- Liquid falls on this part, which spins and throws it off as fine drops over a crop.
- Flow: 6 L/min of water-based pesticide or fertiliser.
- Drive: up to 15,000 rpm, 0.25 N·m rated. The faster the rim, the finer the drops, so the largest rim that the motor can drive is wanted.
- Datum: the plane of the feed funnel's mouth, which is 20 mm across and concentric with the shaft.
- Shaft: 6 mm, with a flat 2.5 mm from its axis. The flat runs from 6 mm above the datum to the shaft's end 5 mm below it. The end is tapped M3.
- Liquid comes down round the shaft, inside the mouth.
- Must come off with one screw for cleaning.
- 2,000 a year.

The motor's torque sets the size. Bringing 0.1 kg/s up to rim speed takes 0.1 × 1,571 × r², which reaches 0.25 N·m at a radius of 39.9 mm. I take 39 mm: 0.24 N·m, and 61 m/s at the rim.

At that speed the spin stress is only about 5 MPa. Acetal carries it easily, absorbs little water and so stays balanced, and it moulds the vanes in the same shot.

Eighteen vanes, 1.4 mm thick, run from 14 to 34 mm radius. They make the liquid turn with the disc, then leave it 5 mm of smooth rim to spread on. The rim thins to 1.2 mm. The vanes' tops pass 2.7 mm under the funnel.

The hub is 12 mm across and rises through the mouth, which leaves a 4 mm ring for the liquid. Its flatted bore carries the torque. A 3 mm floor under the shaft's end takes the M3 screw.

The part in CadQuery (millimetres):

```python
"""Spray disc. Zero is the middle of its underside, 8 mm below the plane of the funnel's mouth; Z points up the shaft."""

import math
import cadquery as cq

CLEAR = {3: 3.4, 4: 4.5, 5: 5.5, 6: 6.6}
DISC_R = 39
VANES = 18
DISC_HUB = 14
SPRAY_SHAFT_D = 6
SPRAY_FLAT = 2.5

disc = (
    cq.Workplane("XZ")
    .polyline([(0, 0), (DISC_R, 0), (DISC_R, 1.2), (DISC_R - 4, 2.5), (6, 2.5), (5.6, DISC_HUB), (0, DISC_HUB)])
    .close()
    .revolve(360, (0, 0), (0, 1))
)

vanes = cq.Workplane("XY", origin=(0, 0, 2)).polarArray(24, 0, 360, VANES).rect(20, 1.4).extrude(3.3)
disc = disc.union(vanes)

# The D-shaped seat of the shaft widens towards its mouth, on the round and on the flat.
slope = math.tan(math.radians(0.6))
seat_r = (SPRAY_SHAFT_D + 0.04) / 2
flat_x = SPRAY_FLAT + 0.15
seat = (
    cq.Workplane("XZ")
    .polyline([(0, 3), (seat_r, 3), (seat_r + (DISC_HUB - 3) * slope, DISC_HUB), (0, DISC_HUB)])
    .close()
    .revolve(360, (0, 0), (0, 1))
)
flat = (
    cq.Workplane("XZ")
    .polyline([(flat_x - 10, 2), (flat_x - (DISC_HUB - 2) * slope, 2), (flat_x, DISC_HUB), (flat_x - 10, DISC_HUB)])
    .close()
    .extrude(5, both=True)
)
disc = disc.cut(seat.intersect(flat))

result = disc.cut(cq.Workplane("XY").circle(CLEAR[3] / 2).extrude(3))
```
